On the side of a robot vacuum cleaner, a small panel carries the on-off rocker and the charging socket. It stands in the chassis, so that the upper shell can come off without wires.

Heights are from the floor. Two grooved posts take its upright edges: the grooves are 1.9 mm wide at the foot, 40.3 mm apart at their bottoms, and run from 16 to 38 mm. The shell comes down over it with a notch that is 35 mm wide at its foot and ends at 41.5 mm, and two ribs above stop at 44.2 mm. The rocker snaps into a 13.5 x 8.5 mm cut-out and has a 15 x 10.5 mm frame. The socket has an M8 thread and a 13 mm nut. Fingers and plugs push with up to 30 N. We fit 50,000 a year.

A plain ABS plate, 40 x 28 x 1.8 mm, slides down into the grooves, and the shell's ribs keep it there with 0.2 mm of play, so it needs no screws. It is moulded flat, with both openings formed by the tool.

It overlaps the shell's notch by at least 2.5 mm at the sides and the top, which hides the edges.

Rocker and socket stand side by side, 34 mm above the floor and 16 mm apart. The nut's corners then clear the rocker's body by more than 1 mm. The rocker's hole is 13.7 x 8.5 mm, a little long so that it snaps in easily, and the socket's is 8.2 mm.

The weakest section is at the rocker, where 19.5 mm of height is left. A push of 30 N there, 13 mm from one edge and 27 mm from the other, bends it with 30 x 13 x 27 / 40 = 263 N mm, or 25 MPa, a little over half of what ABS stands.

The model, in build123d:

```python
"""Switch panel, drawn flat: y points up, and the origin lies on the outer face, 34 mm above the floor."""

from build123d import *

PANEL_Z = 34
PANEL_W = 40
PANEL_FOOT = 16
PANEL_TOP = 44
PANEL_WALL = 1.8
ROCKER_AT, JACK_AT = -7, 9  # along the panel

with BuildPart() as panel:
    with BuildSketch(Plane.XY.offset(-PANEL_WALL)):
        with Locations((0, (PANEL_FOOT + PANEL_TOP) / 2 - PANEL_Z)):
            RectangleRounded(PANEL_W, PANEL_TOP - PANEL_FOOT, 1)
        with Locations((ROCKER_AT, 0)):
            Rectangle(13.7, 8.5, mode=Mode.SUBTRACT)  # rocker switch, cut-out 13.5 x 8.5
        with Locations((JACK_AT, 0)):
            Circle(4.1, mode=Mode.SUBTRACT)  # charging socket, M8
    extrude(amount=PANEL_WALL)

result = panel.part
```
